- Seals the turning glass tube of a rotary evaporator against its fixed condenser, down to 15 mbar. 1,500 a year.
- Tube: ground glass, 19.9 mm, up to 200 rpm. Seal and flask together may take 0.4 N m.
- Datum: the floor of a recess in the metal flange that holds the seal. The recess is 63 mm wide and 4 mm deep toward the condenser. Behind its floor is a 41 mm bore, open to the air, and the drive shaft's end turns 21 mm behind.
- Condenser: a flat glass flange, 62 mm outside and 48 mm inside, is pressed against the seal by a nut. The recess must also centre this flange.
- Meets vapour of ethanol, acetone and dichloromethane.

Three solvents and a rubbing glass surface leave PTFE as the plain choice. It is turned from rod, because the thin lip needs a clean, exact bore.

The lip's bore is 19.82 mm, only 0.08 under the tube, and it bears over 7.5 mm. PTFE creeps, so two garter springs keep the lip closed. They sit in grooves that leave 0.6 mm of wall, thin enough to follow the tube. The lip points into the air side, so the atmosphere presses it on as well. Toward the condenser the bore opens to 20.6 mm, which keeps the stiff disc off the tube.

The disc is 3 mm thick. That leaves 1 mm of the recess to centre the glass flange. Air pushes the disc's free middle toward the condenser with 0.1 x pi x (24^2 - 10^2) = 150 N. The glass face round it carries that, and how far the disc bows is to be tested.

A rebate 1.6 mm deep holds a perfluoro-rubber ring of 2 mm cord against the glass, squeezed by 20%.

The part in build123d (millimetres):

```python
"""Vacuum seal. The recess floor is at z = -23; the condenser lies below it, the drive shaft above."""

import math
from build123d import *

SEAL_Z = -23
SEAL_T = 3
SHAFT_BORE = 20
TUBE_D = SHAFT_BORE - 0.1


def corners(points):
    """(x, y), (x, y, radius) for a rounded corner, (x, y, xm, ym) for an arc to here: as a chain of (end, arc's middle or None)."""
    chain = []
    for k, p in enumerate(points):
        here = Vector(*p[:2])
        if len(p) == 3:
            a, b = [(Vector(*q[:2]) - here).normalized() for q in (points[k - 1], points[(k + 1) % len(points)])]
            half = math.acos(a.dot(b)) / 2
            reach = p[2] / math.tan(half)
            chain += [(here + a * reach, None), (here + b * reach, here + (a + b).normalized() * (p[2] / math.sin(half) - p[2]))]
        else:
            chain.append((here, Vector(*p[2:]) if len(p) == 4 else None))
    return chain


def outline(points, plane=Plane.XY):
    chain = corners(points)
    edges = [Edge.make_line(a, b) if mid is None else Edge.make_three_point_arc(a, mid, b)
             for (a, _), (b, mid) in zip(chain[-1:] + chain, chain) if (a - b).length > 1e-6]
    face = Face(Wire(edges))
    return plane * (face if face.normal_at().Z > 0 else -face)


def half_section(points):
    """Half a section, (radius, z), ready to revolve."""
    return outline(points, Plane.XZ)


def ring(d, bore, z0, z1):
    return half_section([(bore / 2, z0), (d / 2, z0), (d / 2, z1), (bore / 2, z1)])


SEAL_R = 31.5
SEAL = [(11.1, SEAL_Z + 11), (11.1, SEAL_Z), (SEAL_R - 0.2, SEAL_Z), (SEAL_R - 0.2, SEAL_Z - SEAL_T)]
SEAL_BORE, SEAL_GROOVE, SEAL_SPRINGS = TUBE_D - 0.08, (21, 2), (SEAL_Z + 5, SEAL_Z + 8.5)
SEAL_RING, SEAL_REBATE, SEAL_RELIEF = (55, 2), 1.6, [(SEAL_BORE / 2, SEAL_Z + 3.5), (10.3, SEAL_Z + 1.5), (10.3, SEAL[-1][1])]

with BuildPart() as seal:
    revolve(half_section([(SEAL_BORE / 2, SEAL[0][1]), *SEAL, *SEAL_RELIEF[::-1]]))
    revolve(ring(2 * SEAL_R, SEAL_RING[0], SEAL[-1][1], SEAL[-1][1] + SEAL_REBATE), mode=Mode.SUBTRACT)
    revolve([ring(25, SEAL_GROOVE[0], z - SEAL_GROOVE[1] / 2, z + SEAL_GROOVE[1] / 2) for z in SEAL_SPRINGS], mode=Mode.SUBTRACT)

result = seal.part
```
